Design the cover for a hotel robot's base, 300 a year. Positions are (left, rearward) from its middle, heights from the floor, in mm. Inside lies a plate of radius 229 at height 72; another starts at 236. Six posts have rubber-topped shoulders at height 232 and 14 mm spigots above, at (±96, -68), (±207, -22) and (±165, 115). Two pillars tapped M5 end at height 202, at (±207.3, -67.4). A laser scanner's 54 mm head at (0, -170) looks out from height 212 to 231, over 200 degrees. Three camera lenses face forward at height 178, 25 apart. Lights 225 long shine front left, front right and rear. A battery 160 wide, from height 74 to 186, leaves rearward. Cable bundles 17 thick rise at (161, ±15) and (-165, 15), a 12 mm pipe passes at (-129, 47), and screw heads hang to 233 at (±125, 125). The robot crosses 5 mm steps and may be 550 across.

A cover nearly half a metre across, at 300 a year, doesn't repay an injection mould. I vacuum form it in ABS with a 3 mm wall, rout the openings and paint it.

The shape is a drum, open below, 476 across at its foot and tapering by 1 degree so that it leaves the tool. That leaves about 5 mm round the floor plate. The foot stands 36 above the floor, well clear of steps. The roof, at 235, rests on the posts' rubber, and 15 mm holes pass the spigots.

For the scanner, the front of the roof is sunk to 205. The fan-shaped recess widens from behind the head to the rim, which gives a view of about 235 degrees, and a 58 mm hole in its floor passes the head. Two screws in that floor hold the cover down.

Three windows 244 x 16 take the lights, and three 13 mm holes the lenses. A rear opening 260 x 126 lets the battery out. The recess's upright and outer edges are rounded for forming. Nor can a formed sheet follow a sharp edge where the recess's walls meet its floor: there it has a radius of 3 above and 6 underneath, which keeps it 3 thick round the bend. The screw heads, 7 mm from those walls, leave room for it.

The part in build123d (millimetres):

```python
"""Skirt."""

import functools
import math
from build123d import *

WALL = 3
BASE_R = 238
DRAFT = 1  # the drum tapers to leave its forming tool
SKIRT_Z, SLOT_Z, SLOT_TOP = 36, 205, 235
SLOT_ANGLE, SLOT_APEX = 79, -128
SLOT_SCREW_R, SLOT_SCREW_ANGLE = 218, 72
LIGHT_L, LIGHT_H, LIGHT_Z, LIGHT_ANGLE, LIGHT_CUTTER = 244, 16, 175, 44.5, 100
REAR_LIGHT_Z = 214  # the rear light sits above the battery's opening
EYE_Z, EYE_PITCH, EYE_D = 178, 25, 13
DOOR_W = 260
DOOR_H = 126
DOOR_Z = 133
DOOR_CORNER = 12
LIDAR_Y = -170
LIDAR_D = 54
BASE_POSTS = ((96, -68), (207, -22), (165, 115))
SPIGOT_D = 14
POST_XY = 125
HARNESS, SENSOR_WAY, HARNESS_D = ((161, -15), (161, 15)), (-165, 15), 20
SPILL_AT = (-129, 47)
SPILL_D = 12
LOW = (Align.CENTER, Align.CENTER, Align.MIN)
CUT = Mode.SUBTRACT


def tan(angle):
    return math.tan(math.radians(angle))


def bearing(r, angle, z=0):
    """A point at that angle from straight ahead, toward the robot's left."""
    return Vector(r * math.sin(math.radians(angle)), -r * math.cos(math.radians(angle)), z)


def radial(angle, z, r=0):
    """A plane that faces outward at that angle from straight ahead; its y is up."""
    return Plane(bearing(r, angle, z), bearing(1, angle + 90), bearing(1, angle))


def both(x, y):
    return [(-x, y), (x, y)]


def four(dx, dy, x=0, y=0):
    """The corners of a rectangle of those pitches."""
    return [(x + i * dx / 2, y + j * dy / 2) for j in (-1, 1) for i in (-1, 1)]


def rounds(d, z0, z1, places=((0, 0),), mode=Mode.ADD):
    """Upright cylinders at those places."""
    with Locations(*[(x, y, z0) for x, y in places]):
        Cylinder(d / 2, z1 - z0, align=LOW, mode=mode)


def studs(d, z0, z1, planes, mode=Mode.ADD):
    """Cylinders along the normals of those planes."""
    with Locations(*[p.offset(z0).location for p in planes]):
        Cylinder(d / 2, z1 - z0, align=LOW, mode=mode)


def at_height(shape, z):
    return shape.edges().filter_by(lambda e: abs(e.bounding_box().min.Z - z) < 0.01 and abs(e.bounding_box().max.Z - z) < 0.01)


def drum_r(z):
    return BASE_R - (z - SKIRT_Z) * tan(DRAFT)


def drum(z0, z1, inset):
    """A length of the base's cone, so far inside its skin."""
    return Solid.make_cone(drum_r(z0) - inset, drum_r(z1) - inset, z1 - z0, Plane((0, 0, z0), (math.cos(2.3), math.sin(2.3), 0), (0, 0, 1)))


@functools.cache
def skirt_body(inset=0, below=0):
    """A drum, with the scanner's fan sunk into the front of its top."""
    floor, top = SLOT_Z - inset, SLOT_TOP - inset
    way = (bearing(BASE_R, SLOT_ANGLE) - Vector(0, SLOT_APEX)).normalized()
    apex = Vector(0, SLOT_APEX + 0.87 * inset / way.X)
    far = apex + way * 330
    with BuildPart() as p:
        Box(2.2 * BASE_R, 2.2 * BASE_R, top + 1, align=LOW)  # a blank, in which the recess gets its inner radii before the drum is cut out
        with BuildSketch(Plane.XY.offset(floor)):
            Polygon(apex, (-far.X, far.Y), (-far.X, -300), (far.X, -300), far, align=None)
        extrude(amount=50, taper=-8, mode=CUT)
        fillet([e for e in p.edges() if e.bounding_box().size.Z > 20 and abs(e.center().X) < 1], 8 - inset)  # where the two walls meet
        fillet(at_height(p.part, floor).filter_by(lambda e: e.center().Y > SLOT_APEX), 3 + inset)  # where they meet the floor
        add(drum(SKIRT_Z - below, top, inset), mode=Mode.INTERSECT)
        upright = [e for e in p.edges() if e.bounding_box().size.Z > 20 and e.center().Y < 0 and abs(e.center().X) > 100]
        fillet(upright + at_height(p.part, top) + at_height(p.part, floor).filter_by(GeomType.CIRCLE), 2 if inset else 4.3)
    return p.part


LIGHTS = [(-LIGHT_ANGLE, LIGHT_Z), (LIGHT_ANGLE, LIGHT_Z), (180, REAR_LIGHT_Z)]
EYES = [radial(0, EYE_Z).shift_origin((k * EYE_PITCH, 0, EYE_Z)).offset(drum_r(EYE_Z)) for k in (-1, 0, 1)]
DOOR = radial(180, DOOR_Z, BASE_R)
SLOT_SCREWS = [tuple(bearing(SLOT_SCREW_R, s * SLOT_SCREW_ANGLE))[:2] for s in (-1, 1)]
BASE_POST_PLACES = [p for x, y in BASE_POSTS for p in both(x, y)]
POSTS = four(2 * POST_XY, 2 * POST_XY)
LIGHT_X = (LIGHT_L - LIGHT_H) / 2
LIGHT_ENDS = [Plane(radial(angle, z).location * Pos(s * LIGHT_X, 0, math.sqrt(drum_r(z) ** 2 - LIGHT_X ** 2))) for angle, z in LIGHTS for s in (-1, 1)]


def light_path(z):
    """Radius and half angle of the arc on which a disc cutter joins a window's end holes."""
    r, wall = drum_r(z) + 12, drum_r(z) - WALL / 2
    return r, math.degrees(math.asin(LIGHT_X / wall) - math.acos((r * r + wall * wall - (LIGHT_CUTTER / 2) ** 2) / (2 * r * wall)))


def door_outline(gap=0):
    with BuildSketch(DOOR) as s:
        RectangleRounded(DOOR_W - 2 * gap, DOOR_H - 2 * gap, DOOR_CORNER - gap)
    return s.sketch


with BuildPart() as p:
    add(skirt_body())
    add(skirt_body(WALL, 5), mode=CUT)
    for angle, z in LIGHTS:
        r, half = light_path(z)
        with BuildSketch(Plane.XY.offset(z - LIGHT_H / 2)):
            SlotArc(Edge.make_three_point_arc(*(bearing(r, angle + s * half) for s in (-1, 0, 1))), LIGHT_CUTTER)
        extrude(amount=LIGHT_H, mode=CUT)
    studs(LIGHT_H + 0.05, -12, 6, LIGHT_ENDS, CUT)
    studs(EYE_D, -10, 5, EYES, CUT)
    extrude(door_outline(), -60, mode=CUT)
    rounds(LIDAR_D + 4, SLOT_Z - 5, SLOT_Z + 2, [(0, LIDAR_Y)], CUT)
    rounds(5.5, SLOT_Z - 5, SLOT_Z + 2, SLOT_SCREWS, CUT)
    rounds(SPIGOT_D + 1, SLOT_TOP - 4, SLOT_TOP + 2, BASE_POST_PLACES + POSTS[2:], CUT)
    rounds(HARNESS_D, SLOT_TOP - 4, SLOT_TOP + 2, [*HARNESS, SENSOR_WAY], CUT)
    rounds(SPILL_D + 3, SLOT_TOP - 4, SLOT_TOP + 2, [SPILL_AT], CUT)

result = p.part
```
